Backs the pressure-sensitive bumper at the front of a floor-cleaning machine. Angles are from straight ahead, about the centre of the curve; heights are from the floor.

- Bumper pad: 10 mm thick, inner radius 309 mm, glued on. Eight M8 bolts also hold it, at ±26, ±30, ±37 and ±41°, height 132.
- The pad's cable comes through at 19°, height 120.
- Behind: the edge of a stainless deck plate, radius 306 mm, heights 56 to 62, over ±68°.
- Above: a flat ledge with its underside at 152.
- Two side brushes, 270 mm across and 38 mm high, turn about points 15 mm ahead of the curve's centre and 240 mm to each side.
- A front brush of the same size turns about a point 165 mm straight ahead of the curve's centre.
- The machine can push with up to 1,800 N on a dry floor.
- Wash water, detergent. 300 a year.

The band fills the 3 mm between the deck plate's edge and the pad. It is stainless 304, laser-cut flat with its holes and rolled to a 306 mm inner radius. The strip is about 720 mm long, which rolls easily, and it is welded along the deck plate.

It runs from height 25, to meet low obstacles, up to the ledge at 152. At full height it covers ±67°. Its ends would then stand 113 mm from the side brushes' axes, inside their 135 mm radius. So below 45 mm the band stops at ±56°, where it clears the side brushes by about 20 mm, and the longer upper part passes 7 mm over them. The front brush clears the band's inner face by 6 mm.

Eight 9 mm holes take the bolts and an 8 mm hole the cable. The top edge stands 90 mm above the deck plate, and a hard blow there can bend 3 mm steel. The pad should cut the drive first, but that ends only the push, not the blow: the machine's 525 kg with both tanks full, moving at 1.1 m/s, need about 180 mm to stop even with 1,800 N of braking, and the pad is 10 mm thick. I accept a bent edge as collision damage. After such a blow the band must be straightened and the pad's switch tested before the machine runs again.

The part in FreeCAD (millimetres):

```python
"""Bumper band. The steel band behind the safety bumper; its ends are cut up to clear the side brushes."""

import math
import FreeCAD as App
import Part
from FreeCAD import Vector


def sin(a):
    return math.sin(math.radians(a))


def cos(a):
    return math.cos(math.radians(a))


def polar(r, a):
    return r * cos(a), r * sin(a)


BUMPER_R = 306
BUMPER_T = 3
BUMPER_Z = (25, 45, 152)
BUMPER_ARC = (56, 67)
BUMPER_LEAD = (19, 120)  # angle and height of the hole for the bumper's lead
BUMPER_BOLTS = [(s * a, 132) for s in (1, -1) for a in (26, 30, 37, 41)]
UP = Vector(0, 0, 1)


def hole(a, z, d, depth=30):
    """A radial hole through what lies within depth of the band's inner face, either way along its axis."""
    start = Vector(*polar(BUMPER_R - depth, a), z)
    return Part.makeCylinder(d / 2, 2 * depth, start, Vector(*polar(1, a), 0))


def sector(r0, r1, a0, a1, z0, z1):
    corners = [(r0, z0), (r0, z1), (r1, z1), (r1, z0), (r0, z0)]
    profile = Part.Face(Part.makePolygon([Vector(x, 0, z) for x, z in corners]))
    profile.rotate(Vector(0, 0, 0), UP, a0)
    return profile.revolve(Vector(0, 0, 0), UP, a1 - a0)


r = BUMPER_R
t = BUMPER_T

band = sector(r, r + t, -BUMPER_ARC[1], BUMPER_ARC[1], BUMPER_Z[0], BUMPER_Z[2])

# the ends are cut up, with 1 to spare past the band
for a0, a1 in ((BUMPER_ARC[0], BUMPER_ARC[1] + 1), (-BUMPER_ARC[1] - 1, -BUMPER_ARC[0])):
    band = band.cut(sector(r - 1, r + t + 1, a0, a1, BUMPER_Z[0] - 1, BUMPER_Z[1]))

for a, z in BUMPER_BOLTS:
    band = band.cut(hole(a, z, 9, 16))
band = band.cut(hole(*BUMPER_LEAD, 8))

result = band
Part.show(result)
```
